Fingers tighten an M8 cable plug by this part, which sits permanently on the plug's threaded brass sleeve. Positions are measured back from the plug's mouth.

- Sleeve: Ø8, ends at 13. Its thread occupies the first 5.5 and must stay bare.
- The sleeve has a groove, Ø7.2, from 9.5 to 10.6, and a knurl from there to its end.
- Torque: up to 0.4 N m, with wet or oily fingers.
- The part also slides the sleeve back and forth by hand, so it must not creep along it.
- The sleeve's rear end must stay free, because it stops against a fixed grip.
- Ports stand 12 apart: at most 11 across.
- Service at -10 to 60 °C in coolant, 50,000 a year.

Hard TPU gives the fingers a surface that slips less than plain metal, and it can be shot straight onto the sleeve. Insert moulding fills groove and knurl in one step, so no glue or press fit is needed.

The collar covers 6 to 13: clear of the thread in front and flush with the sleeve's end behind. It is Ø9.7 at the rear, which leaves room for ribs between ports, and narrows by 0.5° a side to about Ø9.6 at the front so that it leaves the tool. That makes a wall of about 0.8 over the sleeve.

An inner rib, 0.4 high and 1.1 wide, fills the groove and stops any creep. Torque goes through the knurled length: 0.4 N m at a 4 mm radius is 100 N, and over π x 8 x 2.4 = 60 mm² that is 1.7 MPa.

On a smooth outside, oily fingers slip well short of the torque: a pinch of 70 N at a friction of about 0.2 gives 2 x 0.2 x 70 N x 4.85 mm = 136 N mm, or 0.14 N m of the 0.4. So the collar has twelve ribs along its full length, 0.5 high and 0.8 wide at the rear, with the same draft, for the fingers to catch on. Halfway up the ribs, 5.1 mm out, 0.4 N m takes 400 / (2 x 5.1) = 39 N from each finger. Friction carries 0.2 x 70 = 14 N of it, and the other 25 N pushes on the flanks of the three or so ribs under the fingertip, about 8 N on each. The ribs bring the collar to Ø10.7, still within the 11 allowed.

The model, in FreeCAD:

```python
"""Collar."""

import math

import FreeCAD as App
import Part
from FreeCAD import Vector

THREAD_D = 8
SLEEVE_L = 13
COLLAR_D, COLLAR_AT = 9.7, 6  # the fingers turn the sleeve by it
DRAFT = 0.5
ANCHOR_D, ANCHOR_AT, ANCHOR_W = 7.2, 9.5, 1.1  # groove that the collar fills, a knurl behind it
RIBS, RIB_H, RIB_W = 12, 0.5, 0.8  # along the outside, for oily fingers to catch on

foot_r = COLLAR_D / 2 - (SLEEVE_L - COLLAR_AT) * math.tan(math.radians(DRAFT))

profile = Part.makePolygon([
    Vector(THREAD_D / 2, 0, COLLAR_AT),
    Vector(foot_r, 0, COLLAR_AT),
    Vector(COLLAR_D / 2, 0, SLEEVE_L),
    Vector(THREAD_D / 2, 0, SLEEVE_L),
    Vector(THREAD_D / 2, 0, ANCHOR_AT + ANCHOR_W),
    Vector(ANCHOR_D / 2, 0, ANCHOR_AT + ANCHOR_W),
    Vector(ANCHOR_D / 2, 0, ANCHOR_AT),
    Vector(THREAD_D / 2, 0, ANCHOR_AT),
    Vector(THREAD_D / 2, 0, COLLAR_AT),
])
collar = Part.Face(profile).revolve(Vector(0, 0, 0), Vector(0, 0, 1), 360)

root_r = foot_r - RIB_H  # the ribs start within the wall
foot_w = RIB_W - 2 * (COLLAR_D / 2 - foot_r)  # their flanks have the same draft
flanks = Part.makePolygon([
    Vector(foot_w / 2, root_r, COLLAR_AT),
    Vector(-foot_w / 2, root_r, COLLAR_AT),
    Vector(-RIB_W / 2, root_r, SLEEVE_L),
    Vector(RIB_W / 2, root_r, SLEEVE_L),
    Vector(foot_w / 2, root_r, COLLAR_AT),
])
tips = Part.makeCone(foot_r + RIB_H, COLLAR_D / 2 + RIB_H, SLEEVE_L - COLLAR_AT, Vector(0, 0, COLLAR_AT))
rib = Part.Face(flanks).extrude(Vector(0, COLLAR_D / 2, 0)).common(tips)
for _ in range(RIBS):
    rib.rotate(Vector(0, 0, 0), Vector(0, 0, 1), 360 / RIBS)
    collar = collar.fuse(rib)
collar = collar.removeSplitter()

result = collar
Part.show(result)
```
